An underwater cargo vehicle has a rectangular well in its floor, through which a laden pallet is jacked up and later dropped. This part closes one end of the well.

- It bridges two fore-and-aft 6061 box beams, 100 mm high, whose facing sides are 646 mm apart.
- The floor plate lies on the beams' tops and needs support along this end.
- An acetal guide pad, 80 x 36 x 6 mm, sits on the side that faces the well, midway between the beams, its centre 25 mm below the floor plate. It has two countersunk M5 holes, 50 mm apart along the part.
- When the vehicle hangs 10 degrees off level, the 1,640 kg pallet presses on the pad with 2.8 kN.
- It lives in sea water, and must flood and drain.
- Four are needed a year.

The part is a short beam with a side load in the middle and a flat top for the floor. I saw it from 50 x 50 x 6 mm box section in 6061-T6, the alloy of its neighbours, and weld it between them at 646 mm.

Taken as simply supported, 2.8 kN at midspan gives 452 N m. With its rounded corners the section modulus is 13,000 mm³, so the stress is 35 MPa, low enough even for metal softened by welding.

The 50 mm height puts the pad's centre at mid-height when the top is level with the beams. Two M5 threads, 25 mm either side of the middle, go through the 6 mm wall on the well side only.

Welding closes both ends, so a 12 mm hole passes through top and bottom 20 mm from each end. Water drains below, but the floor plate covers the upper holes, and a wet joint could hold the air in: up to 0.93 litres, or 9 N of lift. So an 8 mm hole near each end, through the side away from the well, lets the air out. It lies 20 mm from the end and 12 mm below the top, just clear of the rounded corner. Only the 2 mm of air above these two holes can stay: 0.05 litres, or 0.5 N.

The part in FreeCAD (millimetres):

```python
"""Well tie. The origin is at its middle, 25 mm below the floor plate; x runs along it and z is up."""

import FreeCAD as App
import Part
from FreeCAD import Vector

BEAM = 50
BEAM_WALL = 6
BOX_CORNER = 1
WELL_BEAM_Y = 348
WELL_W = 2 * WELL_BEAM_Y - BEAM
GUIDE_PITCH = 50
THREAD_PITCH = {3: 0.5, 4: 0.7, 5: 0.8, 6: 1, 8: 1.25, 10: 1.5, 12: 1.75, 16: 2, 20: 2.5, 24: 3}
X, Y, Z = Vector(1, 0, 0), Vector(0, 1, 0), Vector(0, 0, 1)


def plain(at, along, d, depth):
    above = 0.05 + d / 12  # the cutter starts a little outside the face
    return Part.makeCylinder(d / 2, depth + above, at - along * above, along)


def tapped(at, along, m, thread):
    d = round(m - THREAD_PITCH[m], 2)
    return plain(at, along, m, thread).fuse(plain(at, along, d, thread + 3 * THREAD_PITCH[m]))


def tapped_through(at, along, m, wall):
    return tapped(at, along, m, wall + 2.5 * THREAD_PITCH[m])


def rounded_bar(length, width, height, radius):
    bar = Part.makeBox(length, width, height, Vector(-length / 2, -width / 2, -height / 2))
    return bar.makeFillet(radius, [e for e in bar.Edges if e.BoundBox.XLength > length / 2])


def box_section(length, width, height, wall):
    outside = rounded_bar(length, width, height, wall + BOX_CORNER)
    inside = rounded_bar(length, width - 2 * wall, height - 2 * wall, BOX_CORNER)
    return outside.cut(inside)


def beam_holes(stations, length, height):
    """At each end one by which the beam floods and drains, and threads in its top at the given stations, of which this part has none."""
    floods = [plain(Vector(side * (length / 2 - 20), 0, height / 2), -Z, 12, height + 5) for side in (-1, 1)]
    return floods + [tapped_through(Vector(x, 0, height / 2), -Z, 6, BEAM_WALL) for x in stations]


def guide_seat(x, height):
    """On the -y side of a beam of that height, which looks into the well."""
    return Vector(x, -BEAM / 2, (height - BEAM) / 2)


def guide_seat_holes(x, height):
    return [tapped_through(guide_seat(x, height) + X * (u * GUIDE_PITCH / 2), Y, 5, BEAM_WALL) for u in (-1, 1)]


def tie_holes(length):
    return beam_holes((), length, BEAM)


def vent_holes(length):
    """High in the +y side, away from the well: they let the air out, as the floor plate covers the holes in the top."""
    return [plain(Vector(side * (length / 2 - 20), BEAM / 2, BEAM / 2 - 12), -Y, 8, BEAM_WALL + 4) for side in (-1, 1)]


def well_tie_holes():
    return tie_holes(WELL_W) + vent_holes(WELL_W) + guide_seat_holes(0, BEAM)


length = WELL_W
height = BEAM
holes = well_tie_holes()

beam = box_section(length, BEAM, height, BEAM_WALL)
for hole in holes:
    beam = beam.cut(hole)

result = beam
Part.show(result)
```
